- Carries a drone's arm tube on its hinge, and takes the latch's push.
- Datum: the tube's axis (z, outward) in the stop face, z = 0, which meets a ring 58 mm across and, below the latch, a pad 19.8 mm wide that runs on from the ring to y 48.9, with a slot 7.8 mm wide for the latch's screw.
- Tube: carbon, 50 × 46 mm, to be held for good.
- Hinge: along x at y -40, z 0. A clevis leaves 42 mm between its ears. Two bushes, 12 mm outside, with 18 × 1 mm flanges, face the ears.
- Latch: a bronze shoe, 26 × 13 × 3.5 mm, with a tongue 14.4 mm wide below. Its top is at z 52, its middle at y 36. It pushes with 2.5 kN toward z = 0. A 6 mm screw runs through a slot in the shoe at x 0, y 37.5, and swings out toward +y.
- Folded by 111°, the part rests on a flat. Seen with the arm open, that flat touches an 11 mm radius round the hinge and leans 33° from z toward +y.
- Bending: 137 N m. Power leads pass through the middle.
- Outdoors; 120,000 a year.

Tube socket, hinge lugs and latch seat belong in one piece, so that 2.5 kN and 137 N m cross no joint between them. At 120,000 a year I die-cast it in A380.

The socket is 52 mm long and bored to 50.2 mm for a bonded tube, with two cross holes for rivets. Over its 47.5 mm of hold, the bending presses on the tube with at most 137,000 / (50 × 47.5² / 6) = 7 MPa. Its wall thins from 3.8 to 3 mm with the draft.

Two lugs reach the hinge, with eyes 22 mm across, reamed to 12 mm for the bushes. Their outer flanks are milled to 39.9 mm, so with both flanges 0.1 mm of play is left. Gussets tie the lugs to the socket, and their edges lean 33° to form the folded stop.

Opposite, two ribs carry the shoe in a notch and take its push straight to the stop face. The screw swings between them. A rounded window in the 4.5 mm floor passes the leads.

CAD program (CadQuery, mm):

```python
"""Arm root."""

import math
import cadquery as cq


def polar(radius, angle):
    return radius * math.cos(math.radians(angle)), radius * math.sin(math.radians(angle))


TUBE_D = 50
DRAFT = 1.5
SIDES = (1, -1)
PIN_Y = -40
EYE_R = 11
FORK_IN = 21
BUSH_D = 12
BUSH_FLANGE = 1
LUG_OUT = FORK_IN - BUSH_FLANGE - 0.05
SOCKET_D, SOCKET_L, SOCKET_FLOOR, RIVET_Z = 58, 52, 4.5, 30
SEAT_X = 10.2
SHOE_Y = 36
SHOE_W = 26
SHOE_L = 13
SHOE_T = 3.5
GUSSET = 33
FLANK_CUTTER, FLANK_START = 12, -50.7


def outline(width, length, radius=0):
    section = cq.Sketch().rect(width, length)
    return section.vertices().fillet(radius) if radius else section


def drafted(width, length, at, z0, z1, draft=DRAFT, radius=0):
    """An outline drawn from z0, where it is widest, to z1."""
    lean = abs(z1 - z0) * math.tan(math.radians(draft))
    start = outline(width, length, radius)
    end = outline(width - 2 * lean, length - 2 * lean, radius and max(radius - lean, 0.5))
    return (
        cq.Workplane("XY", origin=(at[0], at[1], z0))
        .placeSketch(start, end.moved(cq.Location(cq.Vector(0, 0, z1 - z0))))
        .loft(ruled=True)
    )


def arm_root_casting():
    (touch_y, touch_z), (run_y, run_z) = polar(EYE_R, 180 - GUSSET), polar(53, 90 - GUSSET)
    gusset = [(PIN_Y, 0), (-16, 0), (PIN_Y + touch_y + run_y, touch_z + run_z), (PIN_Y + touch_y, touch_z)]
    eye = cq.Workplane("YZ").center(PIN_Y, 0).circle(EYE_R).extrude(40, both=True)
    lug = cq.Workplane("YZ").polyline(gusset).close().extrude(40, both=True).union(eye)

    root = cq.Workplane("XY").circle(SOCKET_D / 2).extrude(SOCKET_L, taper=1)
    for side in SIDES:
        at = (side * (LUG_OUT - 3.1), 0)
        band = drafted(7.6, 120, at, 0, SOCKET_L).union(drafted(7.6, 120, at, 0, -EYE_R - 1))
        root = root.union(lug.intersect(band))
        # the latch's shoe lies in a notch of these two ribs
        root = root.union(drafted(7.6, 26, (side * SEAT_X, 33), 0, SOCKET_L, 1.2, 1.5))
    root = root.cut(drafted(2 * SHOE_W, SHOE_L + 0.1, (0, SHOE_Y), SOCKET_L - SHOE_T, SOCKET_L, -3))
    return root.cut(drafted(34, 33, (0, -3.5), SOCKET_FLOOR, 0, 5, 14))  # way for the leads


# The passes of the end mill along both sides of the fork
flank_end = PIN_Y + EYE_R + 1
flank_cuts = (
    cq.Workplane("XY", origin=(0, (FLANK_START + flank_end) / 2, -EYE_R - 1))
    .pushPoints([(side * (LUG_OUT + FLANK_CUTTER / 2), 0) for side in SIDES])
    .slot2D(flank_end - FLANK_START + FLANK_CUTTER, FLANK_CUTTER, 90)
    .extrude(2 * EYE_R + 13)
)

bore = TUBE_D / 2 + 0.1
socket = (
    cq.Workplane("XZ")
    .polyline([(0, SOCKET_FLOOR), (bore, SOCKET_FLOOR), (bore, SOCKET_L - 0.5), (bore + 0.5, SOCKET_L), (0, SOCKET_L)])
    .close()
    .revolve(360, (0, 0, 0), (0, 1, 0))
)

pin_hole = cq.Workplane("YZ").center(PIN_Y, 0).circle(BUSH_D / 2).extrude(SOCKET_D / 2 + 1, both=True)
rivet_holes = cq.Workplane("YZ").center(0, RIVET_Z).circle(4.1 / 2).extrude(SOCKET_D / 2 + 1, both=True)

result = arm_root_casting().cut(flank_cuts).cut(socket).cut(pin_hole).cut(rivet_holes)
```
